Wrist joint housing for a robot arm, 1,500 a year, IP54. It holds gear and motor on one axis and joins the neighbouring link on a second axis, square to the first and 54 mm above the output face.

Heights are from that face. The gear is 70 mm across; its fixed ring has a 50 mm pilot and eight M3 threads on 44 mm, at 26.5 mm. Eight M3 output screws on a 64 mm circle, heads up to 22 mm, must be reachable by a straight key from the far end. Above the gear sit a 20 x 26 x 4 shaft seal and the motor's support: 64 mm pilot, four M2.5 on 59. A lip seal runs round the 70 mm output flange. The cap closes the far end at 97 mm, with four M3 on 71.

That link meets a face 48 mm from the main axis: 57 mm pilot, eight M3 and a 3 mm dowel on 64. Peak torque is 36 N m. Stay within 90 mm diameter.

Two crossing bores in a thin shell, 1,500 times a year: I cast it in A356 in a metal die round a sand core, then mill it from its three mouths. Barrel and branch are both 80 mm across. Their blend is 2 mm in the crotch and widens to 12 at the flanks.

Load hardly matters. 36 N m twisting an 80/73 mm tube is 36,000 / 30,800 = 1.2 MPa of shear, so casting sets the 3.5 mm wall. The 5 mm web that holds the gear is thicker and lies deep inside. A pad 24 mm wide runs to it through the branch, so melt can still feed it as it freezes.

The web carries the gear ring on one side and the motor's support on the other, with the shaft seal between. Over each output screw it has a 6.2 mm hole, and small notches continue the key's way to the cap end. Loosened heads rise into these holes. A closed groove near the output face holds the lip seal. Paint covers the outside.

The part in CadQuery (millimetres):

```python
"""Small housing."""

import math
import cadquery as cq

PITCH = {2: 0.4, 2.5: 0.45, 3: 0.5, 4: 0.7, 5: 0.8, 6: 1, 8: 1.25, 10: 1, 12: 1, 16: 1.5}  # M10, M12 and M16 are fine threads
CLEAR = {2: 2.4, 2.5: 2.9, 3: 3.4, 4: 4.5, 5: 5.5, 6: 6.6, 8: 9}
HEAD = {2: 3.8, 2.5: 4.5, 3: 5.5, 4: 7, 5: 8.5, 6: 10, 8: 13}  # ISO 4762
DRILL_POINT = 140
LEAD = 0.4  # lead-in chamfer

d, axis, top, reach, flank, crotch, cap_circle = 80, 54, 100, 48, 12, 2, 71
wall, branch_bore, pilot, rim_bore, cap_seat, pad_top = 3.5, 55, 57, 65, 76.8, 35
m, screws, circle, face_thread = 3, 8, 64, 8  # output face
gear_d, gear_top, ring_d, ring_circle, ring_screws = 70, 19, 50, 44, 8  # size 14 gear
web, seal = (26.5, 31.5), (20, 26, 4)
support_flange, support_circle, support_m = 64, 59, 2.5

JOINT_GAP, SPIGOT, CAP_RING, CAP_WALL = 0.6, 2.5, 3, 1.5
GASKET, GASKET_SQUEEZE = 3, 1  # closed-cell EPDM sponge: 40 N a screw seat the cap ring on the rim, and it bows 0.04 between them
SEAL_GROOVE, SEAL_DEPTH, SEAL_MOUTH = (3.6, 5.6), 1.5, 0.9  # the gap seal's closed groove; its floor and the bore before it, from the output flange's rim
DOWEL = 3
rim = top - CAP_RING
cap_floor = top - CAP_RING - CAP_WALL - GASKET + GASKET_SQUEEZE
skirt_top = gear_top + m + 1
service_d = HEAD[m] + 0.7
SERVICE_TURN, KEY_WAY, KEY_WAY_DEPTH = 22.5, 4, 14  # a straight way from the cap to each output screw
FEED_PAD = 24  # in each housing's branch: the melt feeds the web through it
ZERO_MARK, ZERO_MARK_Z = (2, 0.4), 8
BLEND_STEPS = 24


def level(z, way=1):
    """A face at height z that looks up, or down (its y then runs backward)."""
    return cq.Workplane(cq.Plane((0, 0, z), (1, 0, 0), (0, 0, way)))


def branch_face():
    return cq.Workplane("YZ", origin=(reach, 0, axis))


def chamfered(points):
    """A half section (r, z) or (r, z, chamfer), with its chamfers drawn out."""
    found = []
    for before, here, after in zip([points[-1], *points], points, [*points[1:], points[0]]):
        p = cq.Vector(*here[:2])
        ends = [p + (cq.Vector(*q[:2]) - p).normalized() * here[2] for q in (before, after)] if len(here) > 2 else [p]
        found += [(q.x, q.y) for q in ends]
    return found


def turned(points):
    """A half section, revolved about z."""
    return cq.Workplane("XZ").polyline(chamfered(points)).close().revolve(360, (0, 0, 0), (0, 1, 0))


def drill(at, d, depth, core=None, core_depth=None):
    """Cutters for blind holes at the points of a workplane; a thread or a reamed hole has a deeper core."""
    core, core_depth = core or d, core_depth or depth
    side = [(0, 0), (d / 2, 0), (d / 2, -depth)]
    if core_depth > depth:
        side += [(core / 2, -depth), (core / 2, -core_depth)]
    point = core / 2 / math.tan(math.radians(DRILL_POINT / 2))
    cutter = turned([*side, (0, -core_depth - point)]).val()
    return at.eachpoint(lambda loc: cutter.moved(loc), True)


def tap(at, m, depth):
    return drill(at, m, depth, m - PITCH[m], depth + 3 * PITCH[m])


def blend_point(turn, around):
    """A point of the blend: an arc from barrel to branch, whose radius shrinks from flank to crotch."""
    out = d / 2 * math.sin(around)
    radius = flank - (flank - crotch) * math.sin(around)
    return cq.Vector(
        out + radius * (1 - math.cos(turn)),
        d / 2 * math.cos(around),
        out + radius * (1 - math.sin(turn)),
    )


def flat(edge, plane):
    """The flat face between an edge, its mirror image and the chord that joins their far ends."""
    image = edge.mirror(plane)
    ends = [(edge.startPoint(), image.startPoint()), (edge.endPoint(), image.endPoint())]
    chord = cq.Edge.makeLine(*max(ends, key=lambda pair: (pair[0] - pair[1]).Length))
    return cq.Face.makeFromWires(cq.Wire.assembleEdges([edge, image, chord]))


def blends():
    """The piece between barrel and branch, with its four blends."""
    r = d / 2
    angles = [math.pi / 2 * k / BLEND_STEPS for k in range(BLEND_STEPS + 1)]
    patch = cq.Face.makeSplineApprox(
        [[blend_point(turn, around) for around in angles] for turn in angles], tol=1e-5, minDeg=3, maxDeg=8
    )
    edges = cq.Workplane(obj=patch)
    to_barrel = flat(edges.edges(">(-1,0,1)").val(), "XZ")
    to_branch = flat(edges.edges("<(-1,0,1)").val(), "XZ")
    side = flat(edges.edges(">Y").val(), "XY")
    back = cq.Face.makeFromWires(
        cq.Wire.makePolygon(
            [cq.Vector(0, y, z) for y, z in ((-r, -flank), (r, -flank), (r, flank), (-r, flank))], close=True
        )
    )
    upper = [patch, patch.mirror("XZ"), to_barrel, to_branch]
    faces = [*upper, *[face.mirror("XY") for face in upper], side, side.mirror("XZ"), back]
    return cq.Workplane(obj=cq.Solid.makeSolid(cq.Shell.makeShell(faces))).translate((0, 0, axis))


def tee():
    """Barrel and branch of one diameter, with blends that widen from the crotch to the flanks."""
    r = d / 2
    far = flank + 2 * (r + crotch - flank)
    middle = cq.Workplane("XZ", origin=(0, 0, axis))
    barrel_wedge = middle.polyline([(0, -flank), (d, -far), (d, far), (0, flank)]).close().extrude(d, both=True)
    branch_wedge = middle.polyline([(flank, 0), (far, -d), (far, d)]).close().extrude(d, both=True)
    barrel = level(JOINT_GAP).circle(r).extrude(rim - JOINT_GAP).cut(barrel_wedge)
    branch = cq.Workplane("YZ", origin=(0, 0, axis)).circle(r).extrude(reach).intersect(branch_wedge)
    return blends().union(barrel, glue=True, tol=1e-4).union(branch, glue=True, tol=1e-4)


def housing_room(past=1):
    """What is hollow in a housing; the room runs on past the three mouths."""
    skirt, seat, inside = gear_d / 2 + 0.5, web[1] + 3, d / 2 - wall
    lip, rim_r = seal[1] / 2 - 2, rim_bore / 2
    land, groove, (low, high), ledge = gear_d / 2 + SEAL_MOUTH, gear_d / 2 + SEAL_DEPTH, SEAL_GROOVE, web[1] - seal[2]
    front = [
        (land, -past), (land, low), (groove, low), (groove, high), (skirt, high), (skirt, skirt_top),
        (ring_d / 2, skirt_top, LEAD), (ring_d / 2, web[0]),
        (lip, web[0]), (lip, ledge), (seal[1] / 2, ledge), (seal[1] / 2, web[1], LEAD),
    ]
    back = [
        (support_flange / 2, web[1]), (support_flange / 2, seat), (inside, seat + (inside - support_flange / 2) / 2),
        (inside, cap_floor - 9 - inside + rim_r), (rim_r, cap_floor - 9),
    ]
    mouth = [(rim_r, cap_floor), (cap_seat / 2, cap_floor), (cap_seat / 2, rim + past)]
    pad_end = reach - SPIGOT - 1
    return (
        cq.Workplane("YZ", origin=(0, 0, axis))
        .circle(branch_bore / 2)
        .extrude(reach + past)
        .cut(level(0).circle(d / 2).extrude(seat + 4))  # the barrel stays closed round the gear
        .cut(cq.Workplane("XY").box(pad_end, FEED_PAD, pad_top, centered=(False, True, False)))
        .union(turned([(0, -past), *front, *back, *mouth, (0, rim + past)]))
    )


def pilot_bore():
    """The pilot bore of a link's face."""
    r = pilot / 2
    cutter = turned([(0, 0), (r + LEAD, 0), (r, -LEAD), (r, -SPIGOT - 1), (0, -SPIGOT - 1)]).val()
    return cq.Workplane(obj=cutter.moved(cq.Location(branch_face().plane)))


housing = tee().cut(housing_room()).cut(pilot_bore())

key_ways = (
    level(cap_floor)
    .polarArray((circle - KEY_WAY) / 2, SERVICE_TURN, 360, screws)
    .slot2D(2 * KEY_WAY, KEY_WAY)
    .extrude(-KEY_WAY_DEPTH)
)
housing = housing.cut(key_ways)

ring = level(web[0]).polarArray(ring_circle / 2, 0, 360, ring_screws).circle(CLEAR[m] / 2).extrude(web[1] - web[0])
housing = housing.cut(ring)

# a hole over every output screw: with the cap off, a straight key reaches them all at one setting, past notches in rim, board and stator support;
# loosened, their heads rise into these holes and stay there, and the joint comes off whole, also a dead one
service = drill(
    level(skirt_top, -1).polarArray(circle / 2, -SERVICE_TURN, 360, screws), service_d, web[1] + 8 - skirt_top
)
housing = housing.cut(service)

support = level(web[1]).polarArray(support_circle / 2, 45, 360, 4).circle(support_m / 2).extrude(skirt_top - web[1])
housing = housing.cut(support)

housing = housing.cut(tap(level(cap_floor).polarArray(cap_circle / 2, 45, 360, 4), 3, 7))

# Threads and dowel hole of a face that takes a joint's output or a tube.
housing = housing.cut(tap(branch_face().polarArray(circle / 2, 180 / screws, 360, screws), m, face_thread))
housing = housing.cut(drill(branch_face().pushPoints([(circle / 2, 0)]), DOWEL + 0.02, 6, DOWEL - 0.08, 7))

mark_face = cq.Workplane(cq.Plane((-d / 2 - 0.1, 0, 0), (0, -1, 0), (-1, 0, 0)))
housing = housing.cut(drill(mark_face.pushPoints([(0, ZERO_MARK_Z)]), *ZERO_MARK))

result = housing
```
